Needed: the rear cross member of the raised front body of a tractor transfer cart. It ties two main beams together, carries the rear ends of two pad rows and takes the side covers. Positions are from the cart's centre line and the floor.

- Main beams: outer faces at x = ±290, centres at ±270; they may be notched from above. Deck level z = 440.
- Rails 70 wide, z = 320 to 440, meet its front face at x = ±460.
- Load: 19.6 kN down at each of x = ±470.
- Below it, between the beams, cables reach z = 316. A moving lead clamp rises to z = 319 within 65 mm of the centre and needs 10 mm of air.
- Side cover flanges lie on its front face out to x = ±460, with M5 screws at x = ±449, z = 60, 150 and 240.
- Floor clearance at least 25 mm.
- 24 a year, used indoors.

One plate does three jobs here: beam, side bracket and cover frame. It is flame cut from 60 mm S355 as a bridge with two legs.

Between the main beams it is 120 mm deep, with its underside at z = 320. Over the lead clamp a relief lifts that to 330, which leaves 11 mm of air. The weakest section is therefore 60 x 110, or 121,000 mm³. The load's moment is 19.6 x 0.2 = 3.9 kN m, so the stress is 32 MPa.

The legs run down outside the beams to 30 mm above the floor. They start 1 mm off the beams' faces, for fit-up, and give the welds a long upright run. They reach x = 465, just past the cover flanges. Above z = 278 the plate widens to x = 517, behind the rails.

The six M5 threads are tapped after welding, so distortion doesn't move them.

The model, in CadQuery:

```python
"""Cross plate."""

import math
import cadquery as cq

CLEAR = 30
TOP = 440
WALL = 40
WELD_GAP = 1
WELL = 250  # half the width between the main beams
SPINE = WELL + WALL
BODY = 517
BAR_H = 120
CROSS_T = 60
CROSS_LOW = 278
LEG_X = 465
CROSS_RELIEF_W, CROSS_RELIEF_H = 200, 10  # room for the front drum's lead clamp at full bump
SIDE_SCREW_X = 449
SIDE_SCREW_Z = (60, 150, 240)
PITCH = {3: 0.5, 4: 0.7, 5: 0.8, 6: 1, 8: 1.25, 10: 1.5, 12: 1.75, 16: 2, 20: 2.5}
DRILL_POINT = 118
SIDES = (-1, 1)


def tapped(m, depth):
    """A blind thread, with the tap drill's hole and point below it."""
    core, deep = round(m - PITCH[m], 2), depth + math.ceil(2 * PITCH[m])
    tip = deep + core / 2 / math.tan(math.radians(DRILL_POINT / 2))
    return (
        cq.Workplane("XY")
        .polyline([(0, 0), (m / 2, 0), (m / 2, depth), (core / 2, depth), (core / 2, deep), (0, tip)])
        .close()
        .revolve(360, (0, 0, 0), (0, 1, 0))
    )


relief = [(CROSS_RELIEF_W / 2, TOP - BAR_H + CROSS_RELIEF_H), (CROSS_RELIEF_W / 2 + CROSS_RELIEF_H, TOP - BAR_H)]
half = [*relief, (SPINE + WELD_GAP, TOP - BAR_H), (SPINE + WELD_GAP, CLEAR), (LEG_X, CLEAR), (LEG_X, CROSS_LOW), (BODY, CROSS_LOW), (BODY, TOP)]
plate = (
    cq.Workplane("XZ")
    .polyline([*half, *[(-x, z) for x, z in half[::-1]]])
    .close()
    .extrude(-CROSS_T)
)

screw = tapped(5, 12)
for side in SIDES:
    for z in SIDE_SCREW_Z:
        plate = plate.cut(screw.translate((side * SIDE_SCREW_X, 0, z)))

result = plate
```
